This part carries everything on a 6 kg table-top handling unit; ten are needed a year. Datum: middle of the footprint, x right, y back, mm.

Neighbours above with M5 threads: handles at (-136,68), (-136,-12), (136,-12), (136,-92), one lifting up to 120 N; upright at (-86.5,35), (-51.5,35), (-16.5,35), (-104.5,68), (1.5,68). With M3 threads: drivers at x 35/77/125, y 44/74; supply (-117.5,105), (-7.5,105); rear panel (42,112), (122,112).

Neighbours with clearance holes: M4 for feet (±140,±115) below, fixture (-111.5,-82), (8.5,-82) and earth tag (116,95); M3 for the cable tray below, x -95/20/128, y 35/93. Dowels of 4 mm, 6 mm deep: (-103.5,35), (0.5,35), (-93.5,-82), (-9.5,-82).

Six cables of 4 to 5 mm drop behind the upright, within x -98 to -5 and y 40 to 80. They rise in front of the drivers, whose faces lie at y 24. Room: 340 by 300. One person carries the unit, so weight counts.

The plate has to join nine neighbours and stay light. I take 6061 aluminium, 300 × 250 × 6.35 mm, about 1.2 kg; the same plate in steel would weigh 3.6 kg. A laser cuts the outline and the two cable slots, and the holes are then drilled, tapped and reamed.

The thickness holds the 6 mm of dowel and gives the M4 and M3 screws a full thread, so no nuts are needed underneath. Neighbours with their own threads get plain clearance holes of 5.5 and 3.4 mm. The four dowel holes are 3.98 mm, so the pins press in and stay put when upright or fixture comes off.

The rear slot is 80 × 17 mm and lies behind the upright, within the cables' room. The front one is 112 × 17 mm and starts 18.5 mm before the drivers' faces, so each cable comes up near its own driver. Corners have a 4 mm radius.

CAD program (FreeCAD, mm):

```python
"""Base plate."""

import FreeCAD as App
import Part
from FreeCAD import Vector

SIDES = (-1, 1)
CLEAR = {1.6: 1.8, 2: 2.2, 2.5: 2.7, 3: 3.4, 4: 4.5, 5: 5.5}
LEAD_IN = 0.3
TIGHT = 0.02
BASE_W, BASE_T, BASE_R = 300, 6.35, 4
BASE_D = 250
FOOT_INSET = 10
FOOT_SPOTS = [(i * (BASE_W / 2 - FOOT_INSET), j * (BASE_D / 2 - FOOT_INSET)) for i in SIDES for j in SIDES]
HANDLE_SPAN = 80
HANDLE_SPOTS = [(-136, 28), (136, -52)]
HANDLE_HOLES = [(x, y + j * HANDLE_SPAN / 2) for x, y in HANDLE_SPOTS for j in SIDES]
FRONT_SLOT = (71, -3, 112, 17)  # centre, length and width
REAR_SLOT = (-51.5, 66, 80, 17)
TRAY_HOLES = [(x, y) for x in (-95, 20, 128) for y in (35, 93)]
BASE_PIN = 4
CENTRE_X = -51.5
UPRIGHT_T = 10
UPRIGHT_Y = 30
UPRIGHT_FEET, UPRIGHT_PIN_X, FIXTURE_PIN_X = (-35, 0, 35), 52, 42
GUSSET_X = 53
GUSSET_FOOT = 28
FIXTURE_L = 100
EAR_L = 20
EAR_HOLES = [(i * (FIXTURE_L + EAR_L) / 2, 0) for i in SIDES]
TABLE_H = 40
ADAPTER_T = 6
PLATE_T = 7
HEAD_BACK = 19
DRIVER_X, DRIVER_Y = (35, 77, 125), 24
CASE_INSERTS = (20, 50)
SUPPLY_X = -62.5
SUPPLY_Y = 105
SUPPLY_HOLES = (-55, 55)
REAR_X = 18
REAR_Y = 124
REAR_FEET = [(24, -12), (104, -12)]
FIXTURE_Y = UPRIGHT_Y - TABLE_H - ADAPTER_T - TABLE_H - PLATE_T - HEAD_BACK
UPRIGHT_HOLES = [(CENTRE_X + x, UPRIGHT_Y + UPRIGHT_T / 2) for x in UPRIGHT_FEET] + [(CENTRE_X + i * GUSSET_X, UPRIGHT_Y + UPRIGHT_T + GUSSET_FOOT) for i in SIDES]
FIXTURE_HOLES = [(CENTRE_X + x, FIXTURE_Y) for x, _ in EAR_HOLES]
DRIVER_HOLES = [(x, DRIVER_Y + y) for x in DRIVER_X for y in CASE_INSERTS]
PLINTH_HOLES = [(SUPPLY_X + x, SUPPLY_Y) for x in SUPPLY_HOLES]
BASE_PINS = [(CENTRE_X + i * x, y) for x, y in ((UPRIGHT_PIN_X, UPRIGHT_Y + UPRIGHT_T / 2), (FIXTURE_PIN_X, FIXTURE_Y)) for i in SIDES]
BASE_EARTH = (116, 95)
REAR_HOLES = [(REAR_X + x, REAR_Y + y) for x, y in REAR_FEET]


def slot(x, y, length, width):
    r = width / 2
    a = length / 2 - r
    edges = [
        Part.LineSegment(Vector(x - a, y - r, 0), Vector(x + a, y - r, 0)),
        Part.Arc(Vector(x + a, y - r, 0), Vector(x + a + r, y, 0), Vector(x + a, y + r, 0)),
        Part.LineSegment(Vector(x + a, y + r, 0), Vector(x - a, y + r, 0)),
        Part.Arc(Vector(x - a, y + r, 0), Vector(x - a - r, y, 0), Vector(x - a, y - r, 0)),
    ]
    wire = Part.Wire([e.toShape() for e in edges])
    return Part.Face(wire).extrude(Vector(0, 0, BASE_T))


def drill(shape, spots, d):
    return shape.cut([Part.makeCylinder(d / 2, BASE_T, Vector(x, y, 0)) for x, y in spots])


def countersink(shape, spots, d, mouth):
    depth = (mouth - d) / 2
    return shape.cut([Part.makeCone(d / 2, mouth / 2, depth, Vector(x, y, BASE_T - depth)) for x, y in spots])


def seat(shape, spots, d):
    """A reamed or bored hole with its lead-in."""
    shape = drill(shape, spots, d)
    return countersink(shape, spots, d, d + 2 * LEAD_IN)


def make_base_plate():
    plate = Part.makeBox(BASE_W, BASE_D, BASE_T, Vector(-BASE_W / 2, -BASE_D / 2, 0))
    corners = [e for e in plate.Edges if e.BoundBox.ZLength > BASE_T / 2]
    plate = plate.makeFillet(BASE_R, corners)
    plate = plate.cut([slot(*FRONT_SLOT), slot(*REAR_SLOT)])
    plate = drill(plate, [*FOOT_SPOTS, *FIXTURE_HOLES, BASE_EARTH], 4)
    plate = drill(plate, HANDLE_HOLES + UPRIGHT_HOLES, CLEAR[5])
    plate = drill(plate, DRIVER_HOLES + PLINTH_HOLES + REAR_HOLES, CLEAR[3])
    plate = drill(plate, TRAY_HOLES, 3)
    return seat(plate, BASE_PINS, BASE_PIN - TIGHT)


result = make_base_plate()
Part.show(result)
```
